A linear module needs its two upper sides and roof closed, with a slot along the middle for the carriage. The same part should serve both sides, so 2,000 a year. Measure y from the module's centreline, z from its mounting face and x from mid-length.

The base offers an upright face at y = 29.5, from a step at z = 22 to its top at z = 31, with M3 threads at x = 0, ±160, ±320 and z = 27. End housings stand 694 mm apart; their sides are at y = 32.5 and their tops at z = 52, and the cover should be flush with both.

A steel dust strip, 30 wide and 0.1 thick, lies over the slot with its underside at z = 51.8. A magnetic tape 3 x 1, centred at y = 12.5, holds it from below. The carriage's web reaches y = 8, its belt clamp y = 20.2 up to z = 46.5, and its wings pass above z = 52.8. Cardboard dust, no water.

The part is long, thin and the same all along, and it needs a groove for the tape. An extrusion in 6063-T6 gives all of that from the die; only sawing and five countersunk holes remain. With the holes symmetrical about mid-length, the cover fits the other side when turned end for end.

The skirt is 3 mm thick where it lies on the base, enough to sink an M3 head. Above that the wall thins to 2 mm. The roof is 2.5 mm thick, with its underside at z = 49.5, 3 mm above the belt clamp. It ends at y = 9.5, which leaves the web 1.5 mm.

A recess 0.2 mm deep takes the strip, so its top stays below the roof. The tape's groove is 3.4 mm wide and 1 mm deep, and 1.3 mm of roof remains under it. The length is 693.6 mm, so the cover drops in between the housings with 0.2 mm at each end. The outer top edge is rounded to 3 mm, and the surface is anodised.

The part in FreeCAD (millimetres):

```python
"""Side cover."""

import FreeCAD as App
import Part
from FreeCAD import Vector

WIDTH = 65
HEIGHT = 52
EDGE_R = 3
BODY_L = 694
CLEAR = {3: 3.4, 4: 4.5}
SINK_D = 6.72  # head of ISO 10642 M3
WALL_TOP = 31
SEAM_Z = 22
SKIRT_T, SIDE_T, ROOF_T, OPENING_Y, SIDE_L = 3, 2, 2.5, 9.5, BODY_L - 0.4
SIDE_SCREW_XS, SIDE_SCREW_Z = [160 * k for k in range(-2, 3)], 27
STRIP_W = 30
RECESS = 0.2
STRIP_PLAY = 0.3
STRIP_Z = HEIGHT - RECESS
TAPE_W, TAPE_T, TAPE_Y = 3, 1, 12.5
BACK = Vector(0, 1, 0)


def facing(way, *points):
    """A place at each point, with its z axis along way."""
    return [App.Placement(point, App.Rotation(Vector(0, 0, 1), way)) for point in points]


def sunk_hole(depth):
    """A countersunk clearance hole for M3 below z = 0."""
    r = CLEAR[3] / 2
    sink = SINK_D / 2 - r
    shank = Part.makeCylinder(r, depth - sink, Vector(0, 0, -depth))
    return shank.fuse(Part.makeCone(r, SINK_D / 2, sink, Vector(0, 0, -sink)))


def cut(shape, feature, places):
    """The shape less a feature at each place."""
    return shape.cut([feature.transformed(place.toMatrix()) for place in places])


def corners(shape, *points):
    """The shape's lengthwise edges through these (y, z) points."""
    return [e for e in shape.Edges
            if any(e.CenterOfMass.distanceToPoint(Vector(0, y, z)) < 0.01 for y, z in points)]


def side_cover_profile():
    """The side cover along x, without its screw holes."""
    out, roof, ledge = WIDTH / 2, HEIGHT - ROOF_T, STRIP_W / 2 + STRIP_PLAY
    outline = [(out, SEAM_Z), (out, HEIGHT), (ledge, HEIGHT), (ledge, STRIP_Z), (OPENING_Y, STRIP_Z), (OPENING_Y, roof), (out - SIDE_T, roof),
               (out - SIDE_T, WALL_TOP + 2), (out - SKIRT_T, WALL_TOP + 1), (out - SKIRT_T, SEAM_Z)]
    points = [Vector(-SIDE_L / 2, y, z) for y, z in outline]
    profile = Part.Face(Part.makePolygon(points + points[:1])).extrude(Vector(SIDE_L, 0, 0))
    profile = profile.makeFillet(EDGE_R, corners(profile, (out, HEIGHT)))
    profile = profile.makeFillet(1.5, corners(profile, (out - SIDE_T, roof)))
    profile = profile.makeFillet(0.4, corners(profile, (OPENING_Y, roof), (OPENING_Y, STRIP_Z), (out, SEAM_Z)))
    groove_w = TAPE_W + 0.4
    groove = Part.makeBox(SIDE_L, groove_w, TAPE_T,
                          Vector(-SIDE_L / 2, TAPE_Y - groove_w / 2, STRIP_Z - TAPE_T))
    return profile.cut(groove)


cover = side_cover_profile()
cover = cut(cover, sunk_hole(SKIRT_T), facing(BACK, *[Vector(x, WIDTH / 2, SIDE_SCREW_Z) for x in SIDE_SCREW_XS]))

result = cover
Part.show(result)
```
